Four of these hold a lifter's control handle off its frame, which makes 2,400 a year. Each stands on the flat face of a 63.5 mm square aluminium tube and carries a round aluminium handle tube of 25 mm diameter, whose axis runs parallel to that face and 55 mm above it. Operators turn and tilt heavy panes by the handle, so a hand load of 600 N may fall on a single post in any direction. Metal beside a weld yields at 115 MPa, and a static factor of 2 is wanted. The lifter works outdoors.

A short piece of round tube does this job: 22 mm outside with a 3 mm wall, sawn square at the foot and coped at the top to the handle's 25 mm. I use 6061-T6, which welds to both neighbours.

Being round, the post has no preferred direction on the frame; only the cope must line up with the handle. Its 22 mm is less than the handle's diameter, so the cope stays inside the handle's width and leaves room for a weld on both sides.

The worst load is 600 N sideways at the handle's axis. It gives 600 × 55 = 33 N m at the foot, and over a section modulus of 753 mm³ that is 44 MPa. Against 115 MPa the factor is 2.6.

The part in CadQuery (millimetres):

```python
"""Handle post."""

import cadquery as cq

TUBE = 63.5
FRAME_REAR = 44.5
FRAME_FRONT = FRAME_REAR + TUBE
HANDLE_D = 25
HANDLE_DEPTH = 163
POST_D, POST_WALL, POST_HEIGHT = 22, 3, HANDLE_DEPTH - FRAME_FRONT

handle = (
    cq.Workplane("YZ", origin=(0, 0, POST_HEIGHT))
    .circle(HANDLE_D / 2)
    .extrude(POST_D, both=True)
)

post = (
    cq.Workplane("XY")
    .circle(POST_D / 2)
    .circle(POST_D / 2 - POST_WALL)
    .extrude(POST_HEIGHT)
    .cut(handle)
)

result = post
```
